A hand lever winds up a breaker's spring through a ratchet. Between strokes a holding pawl keeps the wheel from running back, and this rod is the pawl's pivot. The lever's tail also lands on it at the end of each stroke.

Distances run from the inner plate's outer face.
- Two steel plates, 65 mm apart, which the rod must also tie together; each has a 5.2 mm hole on the rod's axis.
- Pawl: 10 mm bore, 8 mm wide, from 18.2 to 26.2 mm; it swings freely and must keep its place.
- Lever's tail: lands between 45 and 51 mm with up to 1,100 N.
- Pawl's load: 850 N.
- The outer plate is fitted after the pawl.
- Greased, indoor air; 3,000 a year.

One rod can be pivot, stop and spacer. It is C45 bright bar, cut to 65 mm and tapped M5 in both ends, so a screw through each plate clamps it and sets the gap. Centreless grinding brings it to 9.94 mm, a running fit in the pawl.

The pawl sits well away from both plates. Shoulders would need thicker bar and bar the way on, so two clips hold it instead, in 8 mm grooves at 17.05 and 26.3 mm. That leaves 0.1 mm of play at each side.

The grooves are the weak sections. With 850 N at 22 mm from the inner plate, and the ends taken as simply supported, the outer groove sees 11 Nm, or about 220 MPa. C45 bears that. The lever's tail lands on the full diameter, and the outer groove then sees about 160 MPa. A phosphate finish keeps grease on the pivot.

The part in build123d (millimetres):

```python
"""Pawl rod, along x; the inner plate's outer face, from which the brief measures, is at x = 29."""

import math
from functools import cache
from build123d import *

O = (0, 0)
PLATE_OUT = 29
OUTER_PLATE_X = (94, 98)
ROD_D = 10
RUN = 0.06  # a running fit's play, off the shaft
RATCHET_X = (35.2, 47.2, 55.2)
PAWL_CLIPS = (RATCHET_X[1] - 1.15, RATCHET_X[2] + 0.1)


def discs(diameter, *centres):
    with BuildSketch() as sketch:
        with Locations(*centres):
            Circle(diameter / 2)
    return sketch.sketch


def outline(*corners):
    """A polygon; a corner's third number is its radius."""
    points = [c[:2] for c in corners]
    if sum(a[0] * b[1] - a[1] * b[0] for a, b in zip(points, points[1:] + points[:1])) < 0:
        points.reverse()
    with BuildSketch() as sketch:
        Polygon(*points, align=None)
        for corner in corners:
            if len(corner) > 2:
                fillet(sketch.vertices().sort_by_distance((*corner[:2], 0))[0], corner[2])
    return sketch.sketch


def prism(axis, start, end, *sketches, draft=0):
    """The sketches extruded along x (drawn in y, z), y (x, z) or z (x, y); with draft they shrink toward the end."""
    plane, sense = {"x": (Plane.YZ, 1), "y": (Plane.XZ, -1), "z": (Plane.XY, 1)}[axis]
    way, solids = (end - start) * sense, []
    for face in [face for sketch in sketches for face in sketch.faces()]:
        solid = Solid.extrude_taper(face, (0, 0, abs(way)), draft) if draft else Solid.extrude(face, (0, 0, way))
        solids.append(solid if solid.center().Z * way > 0 else solid.mirror(Plane.XY))
    return [plane.offset(sense * start).location * solid for solid in solids]


def cut(axis, start, end, *sketches, draft=0):
    add(prism(axis, start, end, *sketches, draft=draft), mode=Mode.SUBTRACT)


def spindle(axis, start, *steps, edge=0.4):
    """A turned body: each step is a diameter and where it ends; both ends are chamfered."""
    points, at = [], start
    for diameter, end in steps:
        points += [(at, diameter / 2), (end, diameter / 2)]
        at = end
    lead, first, last = math.copysign(edge, at - start), points[0][1], points[-1][1]
    section = outline((start, 0), (start, first - edge), (start + lead, first), *points[1:-1], (at - lead, last), (at, last - edge), (at, 0))
    plane, about = {"x": (Plane.XY, Axis.X), "y": (Plane.YZ, Axis.Y), "z": (Plane.ZX, Axis.Z)}[axis]
    revolve(plane * section, about)


CLIPS = {4: (9, 0.7), 6: (12, 0.7), 7: (14, 0.9), 8: (16, 1)}  # DIN 6799, by groove: outside, thickness


def grooved(diameter, groove, *starts):
    """Steps of a spindle with a clip's groove at each place."""
    return [step for at in starts for step in ((diameter, at), (groove, at + CLIPS[groove][1] + 0.05))]


def tapped_ends(start, end, thread, core, depth):
    for face, way in ((start, 1), (end, -1)):
        cut("x", face, face + way * depth, discs(thread, O))
        cut("x", face, face + way * (depth + 3), discs(core, O))


@cache
def make_pawl_rod():
    with BuildPart() as rod:
        spindle("x", PLATE_OUT, *grooved(ROD_D - RUN, 8, *PAWL_CLIPS), (ROD_D - RUN, OUTER_PLATE_X[0]))
        tapped_ends(PLATE_OUT, OUTER_PLATE_X[0], 5, 4.2, 10)
    return rod.part


result = make_pawl_rod()
```
